- Body of a hand air pump's piston. With a floating O-ring it must seal on the way down and let air past on the way up.
- Datum: the piston's underside.
- Cylinder: 22 mm bore, greased.
- O-ring: 16.5 x 3 mm, which needs about 2 mm of travel along the piston.
- A separate acetal disc, 21.5 mm across and 2 mm thick with a 9.8 mm bore, forms the underside and is joined on for good. It stops the ring on the upstroke. Two opposite notches in its rim, 5 mm wide and cut in to a 14.8 mm circle, let the air from behind the ring out below.
- Rod: M5, entering 10 mm from the top and locked by a nut 8 mm across flats, which bears on the piston's top at 23 mm.
- Push: 114 N from 3 bar, up to 170 N from the hand.
- No air may leak through the middle.
- Quantity: 100,000 a year.

The O-ring is both seal and valve, so the surface under it matters most. It is a cone that grows from 14.4 to 17.5 mm toward the upper disc. Going down, the ring rides up it and is squeezed between cone and bore. Going up, it drops to the thin end, where the space is about 3.4 mm for a 3 mm cord, and air passes behind it.

A mould seam on the cone would leak. With the lower disc separate, cone and seat lie whole in one cavity. The piston is acetal to match the disc, which is centred on the 9.6 mm hub and spin-welded to a 0.5 mm step.

The upper disc is 21.5 mm across, so air gets by at its edge. An annular cup keeps the walls even. The push crosses to the hub through a 2 mm web, at 170 / 60 = 2.8 MPa.

The hub is cored from both ends and tapped M5 from the top, with a 2 mm wall left between to keep it airtight.

The model, in FreeCAD:

```python
"""Piston."""

import math
import FreeCAD as App
import Part
from FreeCAD import Vector

DRAFT = 1
SLOPE = math.tan(math.radians(DRAFT))
ROD_D = 5
ROD_PITCH = 0.8
TAPPED_L = 11.3
PISTON_D, PISTON_H, HUB_D, DISC_T, RING_ROOT_D, RING_CORD, RING_FLOAT = 21.5, 23, 9.6, 2, (14.4, 17.5), 3, 2.5
PISTON_CUP_D = 12.6
HUB_CORE_D = 5.4
HUB_WEB_Z = 7
DISC_STEP_D = 12
DISC_STEP_H = 0.5
UPPER_DISC_Z = DISC_T + RING_CORD + RING_FLOAT


def piston_moulding():
    """Going down, the ring rides up the cone and seals; going up, it comes free and lies on the notched lower disc."""
    r, foot, core_r = PISTON_D / 2, DISC_T + DISC_STEP_H, (ROD_D - ROD_PITCH) / 2
    profile = [
        (0, 0), (HUB_D / 2, 0), (HUB_D / 2, DISC_T), (DISC_STEP_D / 2, DISC_T), (DISC_STEP_D / 2, foot),
        (RING_ROOT_D[0] / 2, foot), (RING_ROOT_D[1] / 2, UPPER_DISC_Z), (r, UPPER_DISC_Z), (r, UPPER_DISC_Z + DISC_T),
        (PISTON_CUP_D / 2 + 0.15, UPPER_DISC_Z + DISC_T), (PISTON_CUP_D / 2, 2 * DISC_T), (HUB_D / 2, 2 * DISC_T),
        (HUB_D / 2 - PISTON_H * SLOPE, PISTON_H), (0, PISTON_H), (0, 0),
    ]
    wire = Part.makePolygon([Vector(x, 0, z) for x, z in profile])
    piston = Part.Face(wire).revolve(Vector(0, 0, 0), Vector(0, 0, 1), 360)
    # The hub is cored from both ends, and a web keeps it airtight
    lower_core = Part.makeCone(HUB_CORE_D / 2, HUB_CORE_D / 2 - HUB_WEB_Z * SLOPE, HUB_WEB_Z)
    upper_core = Part.makeCone(core_r - 0.15, core_r, PISTON_H - HUB_WEB_Z - DISC_T,
                               Vector(0, 0, HUB_WEB_Z + DISC_T))
    return piston.cut(lower_core).cut(upper_core)


bore_l = TAPPED_L + 2 * ROD_PITCH
rod_hole = Part.makeCylinder(ROD_D / 2, TAPPED_L, Vector(0, 0, PISTON_H - TAPPED_L))
rod_bore = Part.makeCylinder((ROD_D - ROD_PITCH) / 2, bore_l, Vector(0, 0, PISTON_H - bore_l))
piston = piston_moulding().cut(rod_hole).cut(rod_bore)

result = piston
Part.show(result)
```
